- Drives the output gear of a mini servo, at 2.4:1, from a wheel fixed to it.
- Datum: top face of the gear below, on the same pin; heights in mm.
- Pin: hardened steel, 1.485 mm, standing still.
- Output gear: 24 teeth, module 0.5, 20°, shift −0.34, centres 8.6 mm, teeth from −1.25 to 2.75.
- Its own wheel: 5.0 mm bore, 1.6 mm thick, underside at 3.25. It must turn with the pinion.
- Above: a brass thrust flange, 4.2 mm across, at 5.15. Some end float is needed.
- Beside: a turning bell, 6.6 mm across, 6.75 mm away.
- Load: 151 mN·m at most, up to 425 rpm, greased. The two meshes push the same way, 90 N together.
- 50,000 pieces yearly.

Hard teeth would be welcome here, but the part also has to run on a steel pin. Phosphor bronze does both without a separate bush: 90 N over 1.5 × 4.35 mm, between the bore's chamfers, is 14 MPa.

The ratio gives 10 teeth. They are shifted by +0.55 against undercut and topped to 6.42 mm. At full height their tips would be less than 0.04 mm wide; now they have about 0.16 mm, and the bell beside them is 0.24 mm away.

The bar is turned, broached and hobbed from end to end. Over the last 1.75 mm the teeth are turned down to 5.04 mm, and these stubs bite into the wheel's 5.0 mm bore. The full teeth below form the shoulder it seats on.

The seat is 0.15 mm longer than the wheel is thick, so the 0.1 mm chamfer at its end stays clear of the wheel's bore. Only bronze meets the thrust flange, which is narrower than that bore. Pressing closes the bore, which is therefore sized to 1.5 mm afterwards.

The part in build123d (millimetres):

```python
"""Third pinion, drawn upside down: z = 0 is its upper end, at the wheel, and z runs down towards the gear below."""

from collections import namedtuple
from math import acos, cos, pi, radians, sin, tan
from build123d import *

LEAD_IN = 0.3
Teeth = namedtuple("Teeth", "module count shift topped backlash", defaults=[0.0, 0.015])
PRESSURE_ANGLE, ROOT_FILLET = 20, 0.3
PINION3_TEETH = Teeth(0.5, 10, 0.55, 0.13, 0.03)
BREAK = 0.1  # chamfer on turned edges
PIN_D = 1.5
Pinion = namedtuple("Pinion", "teeth length seat_d seat_l press mouth")  # press: interference of the seat in its wheel; mouth: chamfer of the bore
PINION3 = Pinion(PINION3_TEETH, 4.95, 5.0, 1.75, 0.04, LEAD_IN)
UP = (0, 0, 1)


def tip_d(t):
    return t.module * (t.count + 2 + 2 * t.shift) - t.topped


def root_d(t):
    return t.module * (t.count - 2.5 + 2 * t.shift)


def half_pitch(t):
    return 180 / t.count


def side_view(points):
    """A closed outline of (x, z) points."""
    with BuildSketch(Plane.XZ) as view:
        with BuildLine():
            Polyline(*points, close=True)
        make_face()
    return view.sketch


def gaps(t, closed=0):
    """The tooth gaps of a gear with a tooth on +x; closed: so many are left out on each side of that tooth."""
    alpha, pitch_r = radians(PRESSURE_ANGLE), t.module * t.count / 2
    base_r, root_r, end_r = pitch_r * cos(alpha), root_d(t) / 2, tip_d(t) / 2 + 0.01
    width = t.module * (pi / 2 - 2 * t.shift * tan(alpha)) + t.backlash

    def on_flank(r, side):
        phi = acos(min(base_r / r, 1))
        angle = width / (2 * pitch_r) - tan(alpha) + alpha + tan(phi) - phi
        return (r * cos(angle), side * r * sin(angle))

    with BuildSketch() as gap:
        with BuildLine():
            for side in (-1, 1):
                flank = [on_flank(base_r + (end_r - base_r) * (k / 4) ** 1.5, side) for k in range(5)]
                Line(on_flank(root_r, side), flank[0])
                Spline(*flank)
                Line(flank[-1], (end_r + t.module, 0))
            ThreePointArc(on_flank(root_r, -1), (root_r, 0), on_flank(root_r, 1))
        make_face()
        fillet(gap.vertices().sort_by(Axis.X)[:2], ROOT_FILLET * t.module)
    count = t.count - 2 * closed
    with BuildSketch() as pattern:
        with PolarLocations(0, count, (1 + 2 * closed) * half_pitch(t), 2 * count * half_pitch(t)):
            add(gap.sketch)
    return pattern.sketch


p = PINION3

bore, seat, tip = PIN_D / 2, (p.seat_d + p.press) / 2, tip_d(p.teeth) / 2
with BuildPart() as gear:
    revolve(side_view([(bore + p.mouth, 0), (seat - BREAK, 0), (seat, BREAK), (seat, p.seat_l), (tip, p.seat_l), (tip, p.length - BREAK),
                       (tip - BREAK, p.length), (bore + p.mouth, p.length), (bore, p.length - p.mouth), (bore, p.mouth)]), Axis.Z)
    extrude(gaps(p.teeth), p.length, dir=UP, mode=Mode.SUBTRACT)

result = gear.part
```
